Datum: floor under the robot's middle; x right, y forward, z up; mm.
- Front half of the body of a 285 g talking toy robot, with face, chest and arms. 150,000 a year.
- Rear half: meets it at y 0, with a 1.5 long tongue; 2.6 screws at x ±17, z 72.8, joint at y 14.
- Head cap: lugs against y 12 at x ±33.3, z 83.6; its rim runs from y 0, z 91 up to y 31, z 106.
- Base: 2.6 screws at x ±10.5, y 32.3, joint at z 9.2. A band meets the hem at z 20; its round buckle, 16 across at x 0, z 19.5, with its back at y 41, stands up into a notch in the hem.
- Speaker: 28 across, front at y 29, z 51.3; clamp screws at x ±17.5.
- Badge: screw at z 50.5.
- Visor: 77 × 26; eyes at x ±15.5, z 92; eye board against y 29.5, screws at x ±4.5.
- Side trims: T-tabs at y 0, z 36.4 and y 12, z 25.
- Gearbox nose and main board (z 60.8, front edge y 22) lie in it unscrewed during assembly.
- Falls from 0.7 m: 2 J.

Nearly every neighbour is screwed on from behind, so the shell is one ABS moulding drawn forward, with its bosses along y. Only the hem and the two base bosses need a slide from below.

Walls are 1.8 mm, with R0.9 at the corners of neck, arms and arches, which helps in a fall. The head's wall is 2.3, but only 1.3 behind the visor's border, round the eye pocket. At the seam above the trims the wall thins to a 1 mm outer lip, 1.7 deep, that covers the rear half's tongue and keeps the edges in line.

The speaker is centred in a ring of 28.2 bore, and its rim rests on a narrow shoulder and four ribs. In front of it are eight radial slots, 0.9 wide, which is enough for the mould's blades. Arms and hands are relief in the skin, with rounded knuckles that draw from the mould.

Slotted ribs take the gearbox's nose and the main board's edge, so the drive stays put while the leads are plugged in. Behind the brow the wall ends in a 0.9 land instead of a feather edge.

The part in build123d (millimetres):

```python
"""Front shell."""

import math
from functools import cache
from build123d import *

WALL = 1.8
DRAFT = 0.7
GAP = 0.2
CORNER_R, SHUT_LEAN = WALL / 2, 3.5
EDGE_LAND = 0.9  # what is left of a wall that runs out at a slant
X, Y, Z = Vector(1, 0, 0), Vector(0, 1, 0), Vector(0, 0, 1)
SIDES = (-1, 1)
BIG_PILOT = 2.05
BIG_BOSS = 5.4
PILOT = 1.75
HOLE = 2.5
BOSS = 4.6
BELL = [(43.4, 12), (43.3, 25), (42.6, 34), (41, 43), (38.8, 53), (36.5, 63), (34.5, 73), (33.5, 84)]
HEM_Z, HEM_R, BEAD_Z = 20, 45.3, 23.7
ARCH_Z = 23.4
ARCH_R = 21.3
ARCH_X = 44.2
BUCKLE_Z = 19.5
BUCKLE_R = 8
SHOULDER, ELBOW = (28.4, 60.8, 13.3), (29.8, 48, 12.4)
FOREARM = [(-2, 18, 41.7, 35.5, 59), (11, 17.8, 41.3, 35.8, 58.5), (23, 17.5, 40.4, 36.1, 57.3), (32, 17.5, 38.3, 36.5, 55.3), (37.7, 18.7, 35.2, 37.8, 52.2), (40.6, 22.3, 32, 40.5, 48.8), (41.4, 25.5, 29, 43.2, 46.2)]
CUFF_AT, CUFF_WAY = (20.5, 37, 52), (-0.75, 0.4, -0.42)
STUD_R, STUD_PROUD = 2.2, 0.9
PALM = (22.7, 42.7, 6.2, 40.4)
FINGERS = [(18.8, 46, 2.4, 39.8), (18.6, 41.9, 2.3, 40.8), (20.7, 38.6, 2.3, 40.9), (24.3, 37.6, 2.2, 39.7)]  # round knuckles that draw from the mould
FRONT_CORNERS = {0: [(0, 34, 74), (34, 10, 67), (30, 24, 57), (35, 23, 38), (38, 18, 34), (0, 36, 84)], WALL: [(42, 15, 36), (24, 37, 50), (0, 39, 102)]}
CHEST_Z, CHEST_Y, CHEST_TILT, CHEST_RING_R = 50.5, 34.6, 13, 17.6
DISH_FLOOR_R, DISH_MOUTH, DISH_DEPTH = 10.7, (28.5, 17.6), 6.5
SLOTS, SLOT_W, SLOT_FROM, SLOT_TO, GROOVE_TO, GROOVE_H = 8, 0.9, 10.4, 13.3, 15.3, 0.5  # wide enough for the mould's blades
BADGE_SEAT_Y = 34
BADGE_PAD_Y = 31.6
HEAD = [(72, 22, 24, 12, 2.6, 2.5), (73.6, 29, 33, 16, 2.7, 2.5), (75.6, 34, 39, 20.5, 2.8, 2.5), (78.5, 38.3, 42, 25.5, 3, 2.6), (82, 41, 43.2, 30, 3.2, 2.7), (86, 42.1, 43.6, 32, 3.3, 2.7), (90, 42.3, 43.6, 32.5, 3.4, 2.7),
        (95, 41.7, 43.3, 32, 3.3, 2.8), (100, 40.2, 42.5, 30.8, 3.2, 2.9), (104.5, 37.3, 41, 28.6, 3.1, 3.1), (107.7, 33.6, 38.8, 26, 2.9, 3.2), (109.6, 29, 35.3, 23, 2.8, 3.2), (110.4, 22, 29, 18, 2.7, 3.2)]
RIM = [(-70, 96, 0), (0, 91, 0), (20.3, 92, 2), (22.3, 98.7, 12), (31, 106.2, 14), (70, 115.6, 0)]
VISOR = [(0, 40.4, 105.6), (13, 39.8, 105.3), (25, 36.2, 104), (34.3, 29.8, 100.8), (38.5, 27.5, 93.8), (36.6, 31.3, 85.5), (29, 36.9, 80.6), (19, 40.8, 79.4), (9, 42.9, 81), (0, 43.3, 82.4)]
FRAME_W, FRAME_PROUD, VISOR_PROUD, VISOR_T, VISOR_FOCUS_Y = 2.2, 0.6, 0.5, 1.4, -20
EYE_X, EYE_Z, EYE_POCKET, EYE_FLOOR_Y = 15.5, 92, (25.5, 8), 35.8
VISOR_SCREW_X = 4.5
LED_BOARD_Y = 29.5
LUG_X = 33.3
LUG_Y = 12
LUG_Z = 83.6
LAP = 1.5
LAP_T = 1
LAP_Z = (45.5, 88.6)
BOARD_T = 1.6
SHELL_SCREW_X = 17
SHELL_SCREW_Z = 72.8
SHELL_JOINT_Y = 14
TRIM_PLAY = 0.15
TRIM_TABS = [(1.6, -12), (1.6, 12), (13, 0)]
TAB_HALF = 3
TAB_NECK = 1.9
SPEAKER_D = 28
SPEAKER_Y = 29
SPEAKER_Z = 51.3
SPEAKER_RIM = 2.2
SPEAKER_SCREW_X = 17.5
BASE_BOSS_Z = 9.2
BASE_SCREWS = [(s * 10.5, t * 32.3) for s in SIDES for t in SIDES]
END_FLOAT = 0.15
CASE_WALL = 1.8
CASE = [(-5.8, 7.2, 9.8), (24, 7.2, 9.8), (27.35, 30, 3), (21.7, 38.1, 3), (20.6, 47, 3), (19.6, 53.8, 2), (3.9, 57.2, 3), (0.1, 53.2, 3), (-5.8, 25.4, 3)]
MAIN_BOARD_Z = 60.8
CRADLE_X = (13, 19)
MAIN_BOARD = [(26, -5.6, 1), (26, 16, 1), (20, 22, 1)]


def polar(start, length, angle):
    return start[0] + length * math.cos(math.radians(angle)), start[1] + length * math.sin(math.radians(angle))


def tan(angle):
    return math.tan(math.radians(angle))


def at_x(x):
    return Plane((x, 0, 0), x_dir=Y, z_dir=X)


def at_y(y):
    return Plane((0, y, 0), x_dir=X, z_dir=-Y)


def at_z(z):
    return Plane((0, 0, z))


def block(x0, x1, y0, y1, z0, z1):
    return Solid.make_box(abs(x1 - x0), abs(y1 - y0), abs(z1 - z0), Plane((min(x0, x1), min(y0, y1), min(z0, z1))))


def post(start, way, d, length, draft=0.0):
    """A boss or a hole, d across at its start, that widens by the draft."""
    plane = Plane(start, z_dir=way)
    return Solid.make_cone(d / 2, d / 2 + length * tan(draft), length, plane) if draft else Solid.make_cylinder(d / 2, length, plane)


def cored(start, way, d, length):
    """A hole on a tapered core pin, d across at half its depth."""
    return post(start, way, d + length * tan(1), length, -1)


def both(*shapes):
    return [*shapes, *(s.mirror(Plane.YZ) for s in shapes)]


def union(*shapes):
    return Part() + list(shapes)


def ribbed(room, *ribs, only=lambda edge: True):
    """The room inside a wall, less these ribs, with their roots rounded."""
    rest = room - ribs
    return rest.fillet(CORNER_R / 2, new_edges(room, *ribs, combined=rest).filter_by(only))


def rounded(shape, *spots, r=CORNER_R):
    """The shape with the corners rounded that pass these spots, on both sides."""
    return shape.fillet(r, [shape.edges().sort_by(lambda edge: edge.distance_to((s * x, y, z)))[0] for x, y, z in spots for s in SIDES])


def rect(u0, u1, v0, v1, r=0):
    return [(u0, v0, r), (u1, v0, r), (u1, v1, r), (u0, v1, r)]


def outline(corners, grow=0.0):
    """A wire through corners (u, v, radius), listed anticlockwise, moved outward by grow."""
    edges, ends = [], []
    for before, here, after in zip(corners[-1:] + corners[:-1], corners, corners[1:] + corners[:1]):
        p = Vector(*here[:2])
        a, b = (p - Vector(*before[:2])).normalized(), (Vector(*after[:2]) - p).normalized()
        turn = math.atan2(a.cross(b).Z, a.dot(b))
        out = (a + b).cross(Z).normalized()
        p += out * grow / math.cos(turn / 2)
        r = here[2] and max(here[2] + math.copysign(1, turn) * grow, 0.1)
        leg = r * abs(math.tan(turn / 2))
        ends.append((p - a * leg, p - out * math.copysign(r / math.cos(turn / 2) - r, turn), p + b * leg, r))
    for (start, middle, end, r), following in zip(ends, ends[1:] + ends[:1]):
        edges += ([Edge.make_three_point_arc(start, middle, end)] if r else []) + [Edge.make_line(end, following[0])]
    return Wire(edges)


def smooth(half, grow=0.0):
    """A closed curve through half an outline and its mirror image, moved outward by grow."""
    points = [Vector(*p) for p in half + [(-u, v) for u, v in half[-2:0:-1]]]
    curve, way = Edge.make_spline(points, periodic=True), math.copysign(1, half[-1][1] - half[0][1])
    return Wire([Edge.make_spline([curve @ (k / 32) + (curve % (k / 32)).cross(Z) * way * grow for k in (*range(3, 32), *range(3))], periodic=True, parameters=list(range(33)))])


def prism(plane, start, end, shape, grow=0.0, draft=0.0, wire=outline):
    """The outline swept from plane(start) to plane(end), widening by the draft."""
    first = plane(start).location * wire(shape, grow)
    if not draft:
        return Solid.extrude(Face(first), plane(end).origin - plane(start).origin)
    return Solid.make_loft([first, plane(end).location * wire(shape, grow + abs(end - start) * tan(draft))], ruled=True)


def spun(edges, axis=Axis.Z):
    return Solid.revolve(Face(Wire(edges)), 360, axis)


def lines(*points):
    return [Edge.make_line(a, b) for a, b in zip(points, points[1:])]


def turned(profile):
    """A ring or disc about z from its section (radius, z, corner radius)."""
    return Solid.revolve(Face(at_y(0).location * outline(profile)), 360, Axis.Z)


def oval(plane, u, v, a, b):
    return plane.location * Pos(u, v) * Wire.make_ellipse(a, b)


def bell(d, side):
    curve = Edge.make_spline([Vector(0, -side * (r - d), z) for r, z in BELL])
    return spun([curve, *lines(curve @ 1, (0, 0, BELL[-1][1]), (0, 0, BELL[0][1]), curve @ 0)])


@cache
def head(d, side=1):
    low, high, (_, wide, front, rear, _, _) = HEAD[0][0], HEAD[-1][0], max(HEAD, key=lambda row: row[1])
    rings = []
    for z, half, ahead, behind, full_front, full_rear in HEAD:
        points = []
        for k in range(28):
            c, s = polar((0, 0), 1, 360 * k / 28 - 90 * side)
            depth, n = (ahead * (1 - d / front), full_front) if s > 0 else (behind * (1 - d / rear), full_rear)
            reach = (abs(c) ** n + abs(s) ** n) ** (-1 / n)
            points.append(Vector(half * (1 - d / wide) * c * reach * (1 - 0.018 * abs(s * reach)), depth * s * reach, z + d * (low + high - 2 * z) / (high - low)))
        rings.append(Wire([Edge.make_spline(points, periodic=True, parameters=list(range(29)))]))
    return Solid.make_loft(rings)


def hem_z(y):
    return HEM_Z - abs(y) * tan(DRAFT)


def shell_zone(side):
    """What lies between the hem and the cap's rim, in front of or behind the body's middle."""
    rim = RIM[:0:-1] if side > 0 else RIM[1::-1]
    hem = [(y, hem_z(y), 0) for y in sorted((0, 70 * side))]
    return prism(at_x, -70, 70, hem + rim)


def between_arches(d):
    x, back = ARCH_X - d, 60 * tan(DRAFT)
    return prism(at_z, 0, 60, [(x - back, -60, 0), (x, 0, 0), (x - back, 60, 0), (back - x, 60, 0), (-x, 0, 0), (back - x, -60, 0)])


def arch(d, side):
    return Solid.make_cylinder(ARCH_R - d, 100, Plane((-50, 0, ARCH_Z), x_dir=-Z, z_dir=X))


def ball(spot, d, side):
    x, z, r = spot
    return Plane((x, 0, z), x_dir=-X, z_dir=Y).location * Solid.make_sphere(r - d)


def knuckle(spot, d=0.0):
    x, z, r, tip = spot
    r, tip = r - d, tip - d
    arc = Edge.make_three_point_arc((0, tip, 0), (-0.6 * r, tip - 0.2 * r, 0), (-0.96 * r, tip - 0.72 * r, 0))
    return Pos(x, 0, z) * spun([arc, *lines(arc @ 1, (-0.96 * r - 0.6, 27, 0), (0, 27, 0), (0, tip, 0))], Axis.Y)


def forearm(d):
    x, z, r = ELBOW
    k, ky = 1 - d / (r - 0.5), 1 - d / FOREARM[-1][0]
    rings = [oval(at_y(y * ky), x + ((x0 + x1) / 2 - x) * k, z + ((z0 + z1) / 2 - z) * k, k * (x1 - x0) / 2, k * (z1 - z0) / 2 + 0.02) for y, x0, x1, z0, z1 in FOREARM]
    way = Vector(CUFF_WAY).normalized()
    return Solid.make_loft(rings) - post(Vector(CUFF_AT) - way * d, way, 70, 30)


def chest(offset=0.0):
    way = Vector(0, *polar((0, 0), 1, CHEST_TILT))
    return Plane(Vector(0, CHEST_Y, CHEST_Z) + way * offset, x_dir=X, z_dir=way)


def dish(d):
    rings = [chest(h - d).location * Wire.make_ellipse(a + 0.3 * d, b + 0.3 * d) for h, a, b in ((0, DISH_FLOOR_R + 0.2, DISH_FLOOR_R), (DISH_DEPTH, *DISH_MOUTH))]
    return union(Solid.make_loft(rings, ruled=True), *([post(chest(DISH_DEPTH - d - 0.5).origin, chest().z_dir, 33, 5)] if d else []))


def visor_prism(grow):
    return prism(at_y, 15, 50, [(x, z) for x, y, z in VISOR], grow, wire=smooth)


def visor_cone(grow):
    """The visor's outline, flared so that its edge stands nearly square to the face."""
    def ring(at):
        spread = [(at - VISOR_FOCUS_Y) / (y - VISOR_FOCUS_Y) for x, y, z in VISOR]
        return at_y(at).location * smooth([(x * k, EYE_Z + (z - EYE_Z) * k) for (x, y, z), k in zip(VISOR, spread)], grow)
    return Solid.make_loft([ring(20), ring(48)], ruled=True)


def eye_pocket(d):
    half, high = EYE_POCKET
    return prism(at_y, EYE_FLOOR_Y - d, 50, rect(-half, half, EYE_Z - high, EYE_Z + high, 3), d, 1)


def trunk(d, side):
    return (bell(d, side) + arch(d, side)) & union(between_arches(d), block(-42, 42, -60, 60, 55, 90))


def hem_bead():
    return turned([(42, HEM_Z - 2, 0), (HEM_R, HEM_Z - 2, 0), (HEM_R, BEAD_Z, 1.8), (42, BEAD_Z, 0)]) & between_arches(0.05)


@cache
def front_skin(d):
    """The front shell as a solid: bell, arches, chest dish, arms, and the face with the visor's recess."""
    body, recess = trunk(d, 1), VISOR_T - VISOR_PROUD + 0.1
    if d:
        face = head(recess + 0.7 * d)
    else:
        body += bell(-0.6, 1) & post((0, 20, CHEST_Z - 0.8), Y, 2 * CHEST_RING_R, 30)
        face = head(0) + (head(-FRAME_PROUD) & visor_prism(FRAME_W)) - (visor_cone(0) - head(recess))
    body -= dish(d)
    for lump in (ball(SHOULDER, d, 1), ball(ELBOW, d, 1), forearm(d), knuckle(PALM, d)):
        body += both(lump)
    body += face - eye_pocket(d)
    return rounded(body & block(-60, 60, -1, 60, HEM_Z - 1, 120), *FRONT_CORNERS[d]) if d in FRONT_CORNERS else body


def trim_notches():
    slots = {up: abs(along) + TAB_HALF + GAP for up, along in TRIM_TABS}
    half = TAB_NECK / 2 + TRIM_PLAY
    return both(*(prism(at_x, 41, 46, [(-long, ARCH_Z + up - half, 0), (0, ARCH_Z + up - half - long * tan(SHUT_LEAN), 0), (long, ARCH_Z + up - half, 0),
                                       (long, ARCH_Z + up + half, 0), (0, ARCH_Z + up + half + long * tan(SHUT_LEAN), 0), (-long, ARCH_Z + up + half, 0)]) for up, long in slots.items()))


@cache
def side_lap(d, grow=0.0):
    """The skin at depth d just ahead of the shells' seam: the rear shell's tongue, or the front shell's rebate."""
    skin = union(bell(d, 1), *both(ball(SHOULDER, d, 1), ball(ELBOW, d, 1)), head(d))
    return skin & block(-50, 50, -0.5, LAP + grow, LAP_Z[0] - grow, LAP_Z[1] + grow)


def brow_land():
    """The room behind the front shell's brow, drawn upward: the wall ends in a land there."""
    (y0, z0, _), (y1, z1, _) = RIM[-2:]
    corners = [Vector(x, y, z0 + (z1 - z0) * (y - y0) / (y1 - y0) - EDGE_LAND) for x, y in ((-45, 25), (45, 25), (45, 50), (-45, 50))]
    return Solid.extrude((front_skin(WALL) & Face(Wire.make_polygon(corners))).face(), Z * 3)


def cradle():
    """Ribs that take the gearbox's nose and the main board's edge, until the base is screwed on."""
    (low, high), edge = CRADLE_X, MAIN_BOARD[-1][1] + END_FLOAT
    under, over = MAIN_BOARD_Z - GAP, MAIN_BOARD_Z + BOARD_T + GAP
    nose = prism(at_y, 25, 46, rect(low - 0.6, low + 0.6, 24, 34.5), draft=0.6) - prism(at_x, 0, 20, CASE, CASE_WALL + END_FLOAT - low * tan(DRAFT))
    fork = prism(at_y, edge - 1.3, 36, rect(high - 0.6, high + 0.6, under - 2.5, over + 2.5), draft=0.6) - prism(at_x, 0, 25, [(edge - 2, under - 0.8, 0), (edge, under, 0), (edge, over, 0), (edge - 2, over + 0.8, 0)])
    return both(nose, fork)


def shoulder_studs():
    x, z, r = SHOULDER
    return both(ball((x + r + STUD_PROUD - STUD_R, z, STUD_R), 0, 1))


def base_bosses(side):
    return [post((x, y, BASE_BOSS_Z), Z, BIG_BOSS, HEM_Z + 1 - BASE_BOSS_Z + (2 if side < 0 else 0), DRAFT) for x, y in BASE_SCREWS if y * side > 0]


def base_pilots(side):
    return [cored((x, y, BASE_BOSS_Z - 1), Z, BIG_PILOT, 11.5) for x, y in BASE_SCREWS if y * side > 0]


def buckle_notch(grow=0.0):
    return post((0, 40.9, BUCKLE_Z), Y, 2 * (BUCKLE_R + GAP + grow), 10, 1)


def sound_slots():
    """Each runs on as a shallow groove toward the dish's rim."""
    rays = lambda end: [Pos(0, 0, SPEAKER_Z) * Rot(0, 360 * k / SLOTS, 0) * prism(at_y, 28, 44, rect(-SLOT_W / 2, SLOT_W / 2, SLOT_FROM, end)) for k in range(SLOTS)]
    return [slot + (groove & dish(GROOVE_H)) for slot, groove in zip(rays(SLOT_TO), rays(GROOVE_TO))]


speaker = Vector(0, SPEAKER_Y, SPEAKER_Z)
with BuildPart() as room:
    # Speaker seat, with a shoulder and four ribs for its rim
    seat = post(speaker - Y * 1.7, Y, SPEAKER_D + 3.2, 14, 2) - post(speaker, -Y, SPEAKER_D + 0.2, 2, 3) - post(speaker - Y, Y, SPEAKER_D - 0.6, 15, -2)
    add(ribbed(front_skin(WALL), seat, only=lambda edge: (edge @ 0.5 - speaker).cross(Y).length < SPEAKER_D / 2 + 1))
    add([Pos(0, 0, SPEAKER_Z) * Rot(0, 180 / SLOTS + 90 * k, 0) * prism(at_y, SPEAKER_Y, 40, rect(-0.6, 0.6, SPEAKER_D / 2 - 1.1, SPEAKER_D / 2 + 0.6), draft=1) for k in range(4)], mode=Mode.SUBTRACT)
    # Bosses for the speaker clamp, badge, rear shell, cap and eye board
    add([*both(post((SPEAKER_SCREW_X, SPEAKER_Y - SPEAKER_RIM, SPEAKER_Z), Y, BOSS, 14, 1.5), post((SHELL_SCREW_X, SHELL_JOINT_Y, SHELL_SCREW_Z), Y, BIG_BOSS - 0.1, 22, 1.2),
               post((LUG_X, LUG_Y, LUG_Z), Y, BIG_BOSS - 0.1, 24, 1.2), post((VISOR_SCREW_X, LED_BOARD_Y, EYE_Z), Y, BOSS + 0.4, 6, 2)), post((0, BADGE_PAD_Y, CHEST_Z), Y, 7.8, 3, 1)], mode=Mode.SUBTRACT)
    # Ribs under the cap's bosses, and a ledge for the base's
    add(both(prism(at_y, LUG_Y + 0.5, 38, rect(LUG_X - 0.55, LUG_X + 0.55, 74, LUG_Z), draft=0.6)), mode=Mode.SUBTRACT)
    add(prism(at_y, 29.6, 46, rect(-15, 15, HEM_Z - 3, HEM_Z + 1.3), draft=DRAFT), mode=Mode.SUBTRACT)
    add(cradle(), mode=Mode.SUBTRACT)
    add(brow_land())
with BuildPart() as shell:
    add(front_skin(0))
    add(hem_bead())
    add(bell(-1.4, 1) & post((0, 35, BUCKLE_Z), Y, 2 * BUCKLE_R + 5.6, 12, -3))
    for finger in FINGERS:
        add(both(knuckle(finger)))
    add(shoulder_studs())
    add(shell_zone(1), mode=Mode.INTERSECT)
    add(room.part, mode=Mode.SUBTRACT)
    add(side_lap(LAP_T, GAP), mode=Mode.SUBTRACT)
    add(base_bosses(1))
    add([buckle_notch(), *trim_notches(), *sound_slots()], mode=Mode.SUBTRACT)
    # Eye windows, the badge's seat and the screw holes
    add(both(prism(at_y, EYE_FLOOR_Y - 2.5, EYE_FLOOR_Y + 1, rect(EYE_X - 6.5, EYE_X + 6.5, EYE_Z - 5.5, EYE_Z + 5.5, 3))), mode=Mode.SUBTRACT)
    add(post((0, BADGE_SEAT_Y - 0.8, CHEST_Z), Y, BOSS + 0.4, 4), mode=Mode.SUBTRACT)
    add([*base_pilots(1), post((0, 30, CHEST_Z), Y, HOLE, 6), *both(cored((SPEAKER_SCREW_X, SPEAKER_Y - 3, SPEAKER_Z), Y, PILOT, 6.4), cored((SHELL_SCREW_X, SHELL_JOINT_Y - 1, SHELL_SCREW_Z), Y, BIG_PILOT - 0.1, 14),
         cored((LUG_X, LUG_Y - 1, LUG_Z), Y, BIG_PILOT - 0.1, 16), cored((VISOR_SCREW_X, LED_BOARD_Y - 1, EYE_Z), Y, HOLE + 0.1, 9))], mode=Mode.SUBTRACT)

result = shell.part
```
